An electrician lifts this lid to reach a motor's phase terminals. It must seal against splashes and be earthed through its seat.

Datum: middle of its joint face, z square to that face, x toward the rear. The joint itself climbs 25° toward the rear of the motor. The base below is 71.7 mm long and 65 mm wide at the joint, with a 5 mm wide sponge frame, 75.7 × 69 mm outside. Two bare metal pads, 7 mm across with M4 threads, stand at (0, ±36.5) and carry the lid. Three terminal studs reach up to z = 10 near x = −8.6, at y = −19.7, −5.2 and 9.3. Measured upright, nothing may rise more than 25 mm above the datum. Screws are worked from above, along z. 3,000 a year.

I make the lid a wedge: upright in front, level on top. On the sloping joint that gives a front wall some 34.5 mm high and a rear one of about 4.9 mm, so most of the cover over the terminals lifts away with it. The top lies 19.6 mm above the datum, measured upright.

It is die-cast in A380, with walls of 2.5 mm. The die opens along z, so front and top lean well away from the pull, and the sides have 1° of draft. A rim 1.8 mm thick stands 2 mm proud all round and covers the sponge frame.

Ears at y = ±36.5 carry bosses 4 mm high, whose flat tops keep the screw heads square to the joint. Their holes, 4.5 mm at the top, widen slightly downward so that the die can core them and nothing needs drilling. The joint face stays unpainted where it meets the earthing pads.

The model, in CadQuery:

```python
"""Box lid. Its origin is the middle of its joint face, and z stands square to that face."""

import math
import cadquery as cq

DRAFT = 1
CORE_DRAFT = 2
CLEAR = {2.5: 2.9, 3: 3.4, 4: 4.5}  # screw: its clearance hole
BOX_W = 65
BOX_H = 40.5
BOX_R = 2
SLOPE = 25
GASKET_GAP = 1
JOINT_H = 20  # of the base's sloping face, at mid-length
JOINT_L = BOX_W / math.cos(math.radians(SLOPE))
RIM_OUT, RIM_T, RIM_R, RIM_EDGE_R = 2, 1.8, 4, 0.7
EAR_Y = 36.5
EAR_D = 12
LID_BOSS_D = 8.5
LID_BOSS_H = 4
LID_SCREW = 4
LID_WALL = 2.5
JOINT = cq.Plane((0, 0, JOINT_H), (1, 0, math.tan(math.radians(SLOPE))), (-math.tan(math.radians(SLOPE)), 0, 1))
LID_SEAT = cq.Workplane(JOINT).workplane(offset=GASKET_GAP).plane


def lean(length, angle):
    return length * math.tan(math.radians(angle))


EARS = [(0, -EAR_Y), (0, EAR_Y)]


def box_rim():
    """The outline of the sloping joint, with an ear for each screw."""
    x, y = JOINT_L / 2 + RIM_OUT, BOX_W / 2 + RIM_OUT
    ear_r, root_r = EAR_D / 2, 1.5
    rim = cq.Workplane("XY").moveTo(x, RIM_R - y)
    for s in (1, -1):
        rim = (
            rim.lineTo(s * x, s * (y - RIM_R))
            .tangentArcPoint((s * (x - RIM_R), s * y), relative=False)
            .lineTo(s * (ear_r + root_r), s * y)
            .tangentArcPoint((s * ear_r, s * (y + root_r)), relative=False)
            .lineTo(s * ear_r, s * EAR_Y)
            .threePointArc((0, s * (EAR_Y + ear_r)), (-s * ear_r, s * EAR_Y))
            .lineTo(-s * ear_r, s * (y + root_r))
            .tangentArcPoint((-s * (ear_r + root_r), s * y), relative=False)
            .lineTo(-s * (x - RIM_R), s * y)
            .tangentArcPoint((-s * x, s * (y - RIM_R)), relative=False)
        )
    return rim.close()


def lid_wedge(wall, radius):
    """The lid's outside, or with a wall its room: upright front, level top, the rest square to the joint."""
    box = (
        cq.Workplane("XY", origin=(wall - BOX_W / 2, 0, -wall))
        .box(2 * BOX_W, 2 * BOX_W, BOX_H, centered=(False, True, False))
        .val()
        .moved(cq.Location(LID_SEAT).inverse)
    )
    return (
        cq.Workplane("XY")
        .center(-BOX_H / 2, 0)
        .rect(JOINT_L + BOX_H - 2 * wall, BOX_W - 2 * wall)
        .extrude(BOX_H, taper=DRAFT)
        .intersect(box)
        .edges()
        .filter(lambda edge: edge.Center().z > 0.1)
        .fillet(radius)
    )


def ear_cones(bottom_radius, top_radius):
    cone = cq.Solid.makeCone(bottom_radius, top_radius, LID_BOSS_H)
    return cq.Workplane("XY").pushPoints(EARS).eachpoint(lambda loc: cone.moved(loc))


lid = lid_wedge(0, BOX_R).union(box_rim().extrude(RIM_T, taper=CORE_DRAFT))
lid = lid.newObject(lid.faces("+Z").val().outerWire().Edges()).fillet(RIM_EDGE_R)
lid = (
    lid.edges("|Y")
    .filter(lambda edge: abs(edge.Center().z - RIM_T) < 0.01)
    .sort(lambda edge: edge.Center().x)[1]
    .fillet(0.6)
)
lid = (
    lid.union(ear_cones(EAR_D / 2 - 0.8, LID_BOSS_D / 2))
    .cut(lid_wedge(LID_WALL, 1))
    .cut(ear_cones(CLEAR[LID_SCREW] / 2 + lean(LID_BOSS_H, CORE_DRAFT), CLEAR[LID_SCREW] / 2))
)

result = lid
```
